A motor in a robot's forearm drives a wrist shaft through one pair of spur gears; this is the driven gear. The motor's gear has 19 teeth of module 1.25 at 20°, and its axis is 27.5 mm away. It turns at up to 5,000 rpm with 5.1 N m at peak, in grease.

Distances are from the inner ring of the shaft's tail bearing, which the gear must press against. The motor's teeth run from 9 to 21 mm. The shaft is 12 mm thick and ends at 13.5 mm, with a 4 mm key from 2 to 12 mm. An M5 end screw presses through a 15 x 3 mm washer whose inner face is at 14 mm; the screw's head ends at 22 mm, and a wall stands at 23 mm. A fixed bearing keeper with a 27 mm hole stands from 1 to 6 mm, and its screw heads reach 8.75 mm. The chamber is 36 mm across. Two per robot make 600 a year.

Centre distance fixes the tooth count: 2 x 27.5 / 1.25 - 19 = 25. The tip diameter is then 33.75 mm, inside the 36 mm chamber.

Peak tooth force is 5.1 N m / 11.9 mm = 430 N. On a 10 mm face that bends the teeth by about 100 MPa, so wear at high speed matters more than strength. Hence 16MnCr5, turned, broached for the key, hobbed, case hardened and ground.

The teeth lie from 10 to 20 mm, within the motor gear's width by 1 mm at each end. A 20 mm hub fills the distance to the bearing and carries most of the key. It passes through the keeper with 3.5 mm to spare all round, and the teeth clear the keeper's screw heads by 1.25 mm. On the outer face a recess of 17 x 6 mm takes the washer and part of the screw head; without it the head would hit the wall. Each tooth is thinned by 0.08 mm for running play.

The model, in CadQuery:

```python
"""Wrist spur wheel. z = 0 is the outer face, and the hub meets the bearing at z = 20: z is 20 less the brief's distance."""

import math
import cadquery as cq

LEAD = 0.5  # chamfer on square outside corners
KEY_RISE = {3: 1.2, 4: 1.5, 5: 2, 6: 2.5}  # DIN 6885: how far the key stands over its shaft
MODULE, TEETH, WIDTH = 1.25, 25, 10
PRESSURE_ANGLE = math.radians(20)
BACKLASH = 0.08
BORE, KEY = 12, 4
KEEPER_GAP = 1  # from the keeper to the tail bearing
FORK_X = 640
KEEPER_X = 662
SPUR_FLOOR_X = KEEPER_X + KEEPER_GAP
SHAFT_X = FORK_X + 9  # the wheel's end screw lies in a recess of the wheel
HUB_D, HUB = 20, SPUR_FLOOR_X - SHAFT_X + 6
RECESS_D, RECESS = 17, 6


def polar(r, angle):
    return (r * math.cos(math.radians(angle)), r * math.sin(math.radians(angle)))


def flank(module, teeth, backlash):
    """Radius and half angle of a 20 degree involute tooth, from its root to its tip."""
    pitch = module * teeth / 2
    base, root, tip = pitch * math.cos(PRESSURE_ANGLE), pitch - 1.25 * module, pitch + module
    involute = lambda r: math.tan(math.acos(min(base / r, 1))) - math.acos(min(base / r, 1))
    low = max(base, root + 0.3 * module)
    return [(r, math.degrees((math.pi * module / 2 - backlash) / 2 / pitch + involute(pitch) - involute(r) + 0.12 * module / r * (r == root))) for r in (root, low, (low + tip) / 2, tip)]


def tooth_gaps(module, teeth, width):
    """The tooth gaps, as one ring; a tooth stands on +x."""
    ring = cq.Workplane("XY").circle(module * (teeth + 4) / 2)
    profile = flank(module, teeth, BACKLASH)
    for k in range(teeth):
        up, down = ([polar(r, k * 360 / teeth + side * half) for r, half in profile] for side in (-1, 1))
        ring = ring.lineTo(*up[0]) if k else ring.moveTo(*up[0])
        ring = (
            ring.lineTo(*up[1])
            .threePointArc(up[2], up[3])
            .lineTo(*down[3])
            .threePointArc(down[2], down[1])
            .lineTo(*down[0])
        )
    return ring.close().extrude(width)


tip_r, hub_r, bore_r, recess_r = MODULE * (TEETH + 2) / 2, HUB_D / 2, BORE / 2, RECESS_D / 2

# The section (radius, z) of the turned blank
blank = (
    cq.Workplane("XZ")
    .polyline([
        (recess_r + LEAD, 0),
        (tip_r - LEAD, 0),
        (tip_r, LEAD),
        (tip_r, WIDTH - LEAD),
        (tip_r - LEAD, WIDTH),
        (hub_r, WIDTH),
        (hub_r, HUB - LEAD),
        (hub_r - LEAD, HUB),
        (bore_r + LEAD, HUB),
        (bore_r, HUB - LEAD),
        (bore_r, RECESS + LEAD),
        (bore_r + LEAD, RECESS),
        (recess_r, RECESS),
        (recess_r, LEAD),
    ])
    .close()
    .revolve(360, (0, 0), (0, 1))
)

keyway_top = BORE / 2 + KEY_RISE[KEY] + 0.3
keyway = cq.Workplane("XY").box(keyway_top, KEY, 30, centered=(False, True, False))

result = blank.cut(keyway).cut(tooth_gaps(MODULE, TEETH, WIDTH))
```
